- The fixed, upright spindle on which a small camera head pans; 400 a year.
- Datum: its seat in the base, a Ø22 recess 0.6 mm deep. Heights are upward from there.
- Three M2.5 screws come up through the base on radius 8.7 mm, at 30°, 150° and 270°, and reach 2.1 mm above the seat.
- A Ø6 wire hole lies under the centre. The well round the shaft gets wet; the hole must stay dry.
- The turning housing's lowest face is at 2.7. Its 12 × 1 O-ring runs on the shaft between 3.1 and 4.4.
- Two 10 mm bore bearings: 5 to 10 and 12.5 to 17.5. The lower inner ring needs a shoulder.
- Above 17.5: clutch washers, bore 10.05 with flats 8.02 apart, which must not turn. From 22.8: an M10 × 0.5 nut. Ceiling at 30.
- Wires pass up inside a pressed-in sleeve of 5.08 mm outside diameter.
- Design load: 80 N sideways at height 71.

One turned piece of 303 stainless serves as flange, seal track, bearing journal and clutch post. Stainless suits the wet well, and passivating finishes it.

The flange is 2.3 mm thick, which leaves 0.4 mm below the turning housing and gives the M2.5 screws 2.1 mm of thread. A groove 0.8 mm deep in its underside takes a 9 × 1 O-ring round the wire hole.

A Ø12 land carries the seal and ends at 5 mm, as the lower bearing's shoulder. Above it the journal is Ø9.99. At that step the push gives 80 × 66 = 5,280 N mm, or 58 MPa with the Ø5 bore. That is far below yield.

Two milled flats, 8 mm apart, key the washers. They start at 17.2, just inside the upper bearing, so the first washer can press fully on its inner ring. The top is threaded M10 × 0.5, and both ends of the bore are chamfered.

The model, in FreeCAD:

```python
"""Pan shaft. Its seat in the base is at z = 3, so each z here is the brief's height plus 3."""

import FreeCAD as App
import Part
from FreeCAD import Vector
from math import cos, radians, sin

RELIEF = 0.3
SLIDE_FIT = 0.01
MOUNT_START = 30
FLANGE_D, FLANGE_Z, FLANGE_T, FLANGE_SCREW_R = 22, 3, 2.3, 8.7
FACE_GROOVE_D, FACE_GROOVE_W, FACE_GROOVE_DEPTH = 10, 1.5, 0.8
PAN_BEARING = (10, 19, 5)  # 6800
PAN_D, PAN_BORE, PAN_FLATS, PAN_SHAFT_TOP = 10, 5, 8, 28.8
SEAL_D = 12
LOWER_Z = 8
SPACER_H = 2.5
UPPER_Z = LOWER_Z + PAN_BEARING[2] + SPACER_H
LIP_Z = UPPER_Z + PAN_BEARING[2]
FLATS_Z = LIP_Z - RELIEF


def polar(r, angle):
    return r * cos(radians(angle)), r * sin(radians(angle))


def three_at(r, start):
    return [polar(r, start + 120 * k) for k in range(3)]


def half_section(*points):
    """A turned profile from (diameter, z) corners."""
    corners = [Vector(d / 2, 0, z) for d, z in points]
    return Part.Face(Part.makePolygon(corners + corners[:1]))


def pan_shaft_profile():
    """The outside from the top down, as (diameter, z)."""
    journal_d, flange_d, flange_top = PAN_D - SLIDE_FIT, FLANGE_D - 0.04, FLANGE_Z + FLANGE_T
    return [(PAN_D - 0.8, PAN_SHAFT_TOP), (journal_d, PAN_SHAFT_TOP - 0.4), (journal_d, LOWER_Z), (SEAL_D - 0.3, LOWER_Z), (SEAL_D, LOWER_Z - 0.4),
            (SEAL_D, flange_top), (flange_d, flange_top), (flange_d, FLANGE_Z)]


section = half_section(*pan_shaft_profile(), (PAN_BORE + 1, FLANGE_Z), (PAN_BORE, FLANGE_Z + 0.5),
                       (PAN_BORE, PAN_SHAFT_TOP - 0.5), (PAN_BORE + 1, PAN_SHAFT_TOP))
shaft = section.revolve(Vector(0, 0, 0), Vector(0, 0, 1), 360)

# The flats begin inside the upper bearing, so that the clutch's springs preload both bearings
for y in (-PAN_FLATS / 2 - 2, PAN_FLATS / 2):
    shaft = shaft.cut(Part.makeBox(PAN_D, 2, PAN_SHAFT_TOP, Vector(-PAN_D / 2, y, FLATS_Z)))

groove = Part.makeCylinder((FACE_GROOVE_D + FACE_GROOVE_W) / 2, FACE_GROOVE_DEPTH, Vector(0, 0, FLANGE_Z))
groove = groove.cut(Part.makeCylinder((FACE_GROOVE_D - FACE_GROOVE_W) / 2, FACE_GROOVE_DEPTH, Vector(0, 0, FLANGE_Z)))
shaft = shaft.cut(groove)

for x, y in three_at(FLANGE_SCREW_R, MOUNT_START):
    shaft = shaft.cut(Part.makeCylinder(2.5 / 2, FLANGE_T + 2, Vector(x, y, FLANGE_Z - 1)))

result = shaft
Part.show(result)
```
